Please design the piece that holds both drive motors in the crawler's hull. Datum: midway between the motor axes, on the motors' mounting face; y runs toward their shafts, z up.

- Motors at x = ±16.5: 16 mm pilot, 1.5 mm high; four M3 threads, 6 mm deep, on 26 mm at 45 degrees.
- Each turns a 12 mm hardened pinion shaft, from y = 4 to 29.5. Your piece must carry it, since the gearhead may take torque only. The bevel teeth push with up to 870 N, beyond y = 31. A 1.5 mm thrust washer runs between the shaft's collar at 29.5 and your rear face.
- Hull: floor at z = −18 with M5 threads at x = 0, y = 4.5, 14 and 23.5; walls at x = ±33; a stop rib at y = 28.
- Circuit board: underside at z = 22, M3 holes at x = ±26, y = 4 and 24. Its motor drivers, above a 42 × 18 mm pad squeezed to 0.8 mm, must lose their heat to the hull.

One per crawler, 120 a year.

Two jobs settle the shape: hold the pinions stiffly and carry heat down. A solid block does both, so I mill it from 6061-T6, 65.8 × 28 × 39.2 mm, with 0.1 mm of room to each wall.

Each motor's pilot seat and the 15.97 mm bore behind it are cut in one set-up, so motor and shaft share an axis. The bore takes two drawn-cup needle bearings, 12 × 16 × 10.

The motors' M3 screws go in from the rear. Their heads rest on seats 8 mm deep, clear of the thrust washers. Three M5 screws stand in a 9.2 mm wide slot between the bores, with their heads below the top face.

The top face lies at z = 21.2, which leaves the pad its 0.8 mm. Four 7 mm posts rise the last 0.8 mm to carry the board, with M3 threads 5.5 mm deep. The rear face meets the hull's rib, which sets the depth of the bevel mesh.

The part in CadQuery (millimetres):

```python
"""Motor bracket. Its y counts from the hull's middle: the brief's datum, on the motors' mounting face, lies at y = 36 here."""

import math
import cadquery as cq

PITCH = {2: 0.4, 2.5: 0.45, 3: 0.5, 4: 0.7, 5: 0.8, 6: 1, 7: 1, 8: 1.25, 10: 1, 12: 1, 16: 1.5}
CLEAR = {2: 2.4, 2.5: 2.9, 3: 3.4, 4: 4.5, 5: 5.5, 6: 6.6, 8: 9}  # ISO 273 medium
CAP_HEAD = {2: 3.8, 2.5: 4.5, 3: 5.5, 4: 7, 5: 8.5, 6: 10, 8: 13}  # ISO 4762
CUP_IN_ALUMINIUM = 0.03
LEAD_IN = 0.4
SOCKET_GAP = 4  # from a gear motor's face to the shaft that it drives
MODULE = 1.5
AXLE_TEETH = 31
AXLE_PITCH = 2 * MODULE * AXLE_TEETH
BAY_X = 33
BAY_FLOOR = -18
MOTOR_X = 16.5
MOTOR_Y = 36
MOTOR_PCD = 26
PINION_BACK, PINION_COLLAR, THRUST_WASHER_T = 26, 1.5, 1.5  # the first from the cones' apex
BRACKET_END = AXLE_PITCH - PINION_BACK - PINION_COLLAR - THRUST_WASHER_T
BRACKET_SCREWS = (40.5, 50, 59.5)
BRACKET_SCREW_Z = 13.5
MOTOR_SCREW_SEAT = 20
GAP_PAD_SQUEEZED = 0.8
DRIVE_BOARD_Y = -8
DRIVE_BOARD_Z = 22
DRIVE_BOARD_HOLES = [(s * x, y) for x, y in ((18, -68), (26, 48), (26, 68)) for s in (-1, 1)]


def polar(r, angle):
    return r * math.cos(math.radians(angle)), r * math.sin(math.radians(angle))


def ring_of(pcd, count, start=0):
    return [polar(pcd / 2, start + 360 * k / count) for k in range(count)]


length, top = BRACKET_END - MOTOR_Y, DRIVE_BOARD_Z - GAP_PAD_SQUEEZED
middle = (MOTOR_Y + BRACKET_END) / 2
posts = [(x, DRIVE_BOARD_Y + y) for x, y in DRIVE_BOARD_HOLES[2:]]
motor_screws = [(v, x + u) for x in (-MOTOR_X, MOTOR_X) for u, v in ring_of(MOTOR_PCD, 4, 45)]

front = cq.Workplane("XZ", origin=(0, MOTOR_Y, 0))
rear = cq.Workplane("ZX", origin=(0, BRACKET_END, 0))  # its local coordinates are (z, x)

# a solid block: it bears the pinions, and leads the motor drivers' heat into the hull
bracket = cq.Workplane("XY", origin=(0, middle, BAY_FLOOR)).box(
    2 * (BAY_X - 0.1), length, top - BAY_FLOOR, centered=(True, True, False)
)
bracket = (
    bracket.copyWorkplane(rear)
    .pushPoints([(0, -MOTOR_X), (0, MOTOR_X)])
    .hole(16 - CUP_IN_ALUMINIUM)  # needle bearings HK1210
    .copyWorkplane(front)
    .pushPoints([(-MOTOR_X, 0), (MOTOR_X, 0)])
    .hole(16, SOCKET_GAP)  # the motor's pilot
    .faces("<Y or >Y")
    .edges("%CIRCLE")
    .chamfer(LEAD_IN)
    .copyWorkplane(rear)
    .pushPoints(motor_screws)
    .cboreHole(CLEAR[3], CAP_HEAD[3] + 0.5, length - MOTOR_SCREW_SEAT)
)

bracket = bracket.cut(
    cq.Workplane("XY", origin=(0, middle, BRACKET_SCREW_Z)).box(
        2 * 4.6, length, top - BRACKET_SCREW_Z, centered=(True, True, False)
    )
)
bracket = (
    bracket.copyWorkplane(cq.Workplane("XY", origin=(0, 0, top)))
    .pushPoints([(0, y) for y in BRACKET_SCREWS])
    .hole(CLEAR[5])
)

bracket = bracket.union(
    cq.Workplane("XY", origin=(0, 0, top)).pushPoints(posts).circle(3.5).extrude(DRIVE_BOARD_Z - top)
)
# blind threads, with their core holes two pitches deeper
bracket = (
    bracket.copyWorkplane(cq.Workplane("XY", origin=(0, 0, DRIVE_BOARD_Z)))
    .pushPoints(posts)
    .cboreHole(3 - PITCH[3], 3, 5.5, 5.5 + 2 * PITCH[3])
)

result = bracket
```
